Incoming refrigerant in a car's suction accumulator must be thrown outward, so that liquid runs down the wall and never falls into the suction tube's open mouth. From the top of the vessel's axis, the inlet ends centrally at 9 mm with a 15.2 mm bore; a 19 mm aluminium outlet pipe, 27 mm off the axis, runs down past 70 mm and is the only support; the 15 mm suction mouth lies 25 mm off the axis on the other side, at 43 mm; and the vessel's bore is 82.9 mm. The way round the piece must be several times the inlet's 181 mm²; 50,000 are made yearly.

A shallow cap, 76 mm across, leaves a ring of 3.5 mm beside the wall. That is 864 mm², nearly five times the inlet's bore. Its skirt is 23 mm deep; with the top set 27 mm down, the edge reaches 50 mm and covers the suction mouth by 7 mm.

In the middle a boss, 3 mm high and 30 mm wide, turns the jet outward. It lies 15 mm below the inlet, enough to let the flow spread.

The 19.2 mm hole for the outlet pipe sits at the very edge of the top, so the pipe also passes 0.3 mm from the inside of the skirt. Tack welds at hole and skirt then hold the cap at two heights, and it can't tilt.

Aluminium 3003-H14, 1.21 mm thick, welds to the pipe. The piece carries no pressure, and one draw and a pierced hole make it.

The model, in FreeCAD:

```python
"""Deflector. z runs down the vessel from the flat of the cap's top, 27 mm below the top of the vessel's axis; the boss rises to z = -3."""

import math
import FreeCAD as App
import Part
from FreeCAD import Vector

PORT_HOLE = 19.2  # 0.1 mm of play all round the outlet pipe, for tack welds
OUTLET_OFFSET = 27
DEFLECTOR_D = 76
DEFLECTOR_H = 23
DEFLECTOR_T = 1.21
DEFLECTOR_R = 3
BOSS_D, BOSS_H, BOSS_R = 30, 3, 10


def round_corner(before, corner, after, radius):
    """The start, middle and end of the arc that rounds a corner between two points."""
    u = (before - corner).normalize()
    v = (after - corner).normalize()
    half = u.getAngle(v) / 2
    length = radius / math.tan(half)
    middle = corner + (u + v).normalize() * (radius / math.sin(half) - radius)
    return corner + u * length, middle, corner + v * length


def revolved(corners):
    """The solid of revolution of an outline of corners (r, z) or (r, z, radius)."""
    points = [Vector(c[0], 0, c[1]) for c in corners]
    edges = []
    last = points[0]
    for i in range(1, len(corners)):
        if len(corners[i]) == 3:
            start, middle, end = round_corner(points[i - 1], points[i], points[i + 1], corners[i][2])
            edges.append(Part.LineSegment(last, start).toShape())
            edges.append(Part.Arc(start, middle, end).toShape())
            last = end
        else:
            edges.append(Part.LineSegment(last, points[i]).toShape())
            last = points[i]
    edges.append(Part.LineSegment(last, points[0]).toShape())
    section = Part.Face(Part.Wire(edges))
    return section.revolve(Vector(0, 0, 0), Vector(0, 0, 1), 360)


def cap(inset, height):
    """The solid within the deflector's outside (inset 0) or inside (inset DEFLECTOR_T); its boss spreads the jet."""
    r, shift = DEFLECTOR_D / 2 - inset, inset * math.tan(BOSS_H / BOSS_D * 1.5)
    corners = [
        (0, inset - BOSS_H),
        (BOSS_D / 6 - shift, inset - BOSS_H, BOSS_R - inset),
        (BOSS_D / 2 - shift, inset, BOSS_R + inset),
        (r, inset, DEFLECTOR_R + DEFLECTOR_T - inset),
        (r, height),
        (0, height),
    ]
    return revolved(corners)


port = Part.makeCylinder(PORT_HOLE / 2, BOSS_H + DEFLECTOR_H, Vector(OUTLET_OFFSET, 0, -BOSS_H))
deflector = cap(0, DEFLECTOR_H).cut(cap(DEFLECTOR_T, DEFLECTOR_H)).cut(port)

result = deflector
Part.show(result)
```
